Three AAA cells power a toy's remote. This lid closes their bay. Under toy rules it may open only with a tool, and the loosened screw must stay with the lid. Datum: middle of the lid's inner face; x along the cells, y toward the screw, z into the remote.

- Recess for the lid: 51.0 x 33.0 mm. The case's outside is at z -1.5, and the lid should lie flush.
- Two slots in the wall at y -16.3: centred at x ±14, 6.4 mm wide, from z 0 to 1.8.
- Screw post: end face at y 20.6, z 2.7, reached through a 7.4 mm gap in the bay's wall.
- Screw: 2.2 mm thread, 7 mm long, with a neck 1.5 mm across and 2 mm long under its head.
- The cells come within 0.25 mm of z 0. Each weighs 11.5 g.
- It must stay shut in falls of 1.5 m.
- 100,000 a year.

One screw is enough if the far edge hooks in. Two tongues, 6 mm wide and 1.2 mm thick, reach 1.3 mm past the edge into the slots. The lid is tilted in, swung down and screwed at the other side.

It is a plate of 50.6 x 32.6 x 1.5 mm in moulded PC/ABS, flush with the case and with 0.2 mm of gap all round. The plate keeps clear of the cells, so they don't push on it in use. In a fall on the remote's back they do: 34.5 g from 1.5 m bring 0.5 J. Bent between tongues and screw, a plate of ABS would reach the 45 MPa that it bears at about 150 N, and would then have taken up only 0.2 J. PC/ABS is tougher and bears about 55 MPa, so the plate carries about 180 N and takes up 0.3 J.

About 85 N of that load pass through the screw tab, which is 7 mm wide to pass the gap in the bay's wall. The rim of the screw's head holds it 2.2 mm from the plate's edge. At 1.5 mm thick, the edge would bear about 70 MPa there and give before the plate. So a wedge 2.7 mm high backs the tab and its step from inside the bay, in the free corner beside the outer cell and about 0.6 mm clear of it. That makes the edge 4.2 mm thick behind the tab, and brings it down to about 9 MPa. The wedge runs out into the plate 4.9 mm from the head's rim. It is 26 mm wide, to spread the load, and the plate bears a mean of about 43 MPa there. The load comes in through a tab only 7 mm wide, so the middle bears more; if less than about 20 mm of the width worked, it would pass 55 MPa, and the plate would give there first, below 180 N. Dropped lids must be checked for cracks there. Beside the tab the wedge stays 0.3 mm back from the plate's edge, to clear the bay's wall as the lid swings. So thick a place may leave a shallow sink mark on the outside, which harms only the looks.

The plate still falls 0.2 J short of the 0.5 J, and no thicker one fits between the cells and the case's outside. The case and the floor take a share that this sum leaves out, so the lid can't yet be counted on to stay shut. Moulded lids must be dropped from 1.5 m with the cells in before any are sold. If one opens or cracks, the case must change too, and the lead engineer must choose between a deeper bay, with room for a thicker lid, and a post for a second screw.

The screw tab steps inward to lie on the post, from z 1.2 to 2.7. That keeps the screw's head about 0.9 mm below the level of the lid's outside.

The tab's hole keeps the screw captive. At 1.85 mm it is smaller than the 2.2 mm thread, which is driven through it once. The 1.5 mm neck then turns freely in it, and the undone screw can't fall out.

The model, in CadQuery:

```python
"""Cell cover. The brief's datum lies at (0, -24.7, -30.9) here; the axes point the same way."""

import cadquery as cq

CAPTIVE_HOLE = 1.85
BAY_Y = -24.7
BAY = (50.6, 32.6)
BAY_BOTTOM = -32.4
COVER_T, COVER_SCREW_Y, COVER_POST_Z, COVER_TONGUE_X = 1.5, -4.1, -28.2, 14.0
COVER_WEDGE_W, COVER_WEDGE_PLAY = 26.0, 0.3  # backs the screw tab from inside the bay; beside the tab it keeps off the bay's wall

COVER_Z = BAY_BOTTOM + COVER_T  # the cover's inner face

near, far = BAY_Y - BAY[1] / 2, BAY_Y + BAY[1] / 2

cover = (
    cq.Workplane("XY", origin=(0, BAY_Y, BAY_BOTTOM))
    .box(*BAY, COVER_T, centered=(True, True, False))
    .edges("|Z")
    .fillet(0.6)
)

# tongues
tongues = (
    cq.Workplane("XY", origin=(0, near - 1.3, COVER_Z))
    .pushPoints([(-COVER_TONGUE_X, 0), (COVER_TONGUE_X, 0)])
    .box(6, 2.5, 1.2, centered=(True, False, False))
)
cover = cover.union(tongues)

foot = cq.Workplane("XY", origin=(0, far - 0.5, BAY_BOTTOM)).box(
    7, 1.9, COVER_T, centered=(True, False, False)
)
riser = cq.Workplane("XY", origin=(0, far, COVER_Z)).box(
    7, 1.4, COVER_POST_Z - COVER_T - COVER_Z, centered=(True, False, False)
)
cover = cover.union(foot).union(riser)

toe = far - (COVER_POST_Z - COVER_Z)
for width, heel in ((7, far), (COVER_WEDGE_W, far - COVER_WEDGE_PLAY)):  # wedge in the corner beside the outer cell
    wedge = (
        cq.Workplane("YZ")
        .polyline([(toe, COVER_Z), (heel, COVER_Z), (heel, COVER_Z + heel - toe)])
        .close()
        .extrude(width / 2, both=True)
    )
    cover = cover.union(wedge)

# screw tab
tab = (
    cq.Workplane("XY", origin=(0, COVER_SCREW_Y, COVER_POST_Z - COVER_T))
    .circle(3.0)
    .extrude(COVER_T)
    .moveTo(0, (far - COVER_SCREW_Y) / 2)
    .rect(7, COVER_SCREW_Y - far)
    .extrude(COVER_T)
    .moveTo(0, 0)
    .circle(CAPTIVE_HOLE / 2)
    .cutThruAll()
)

result = cover.union(tab)
```
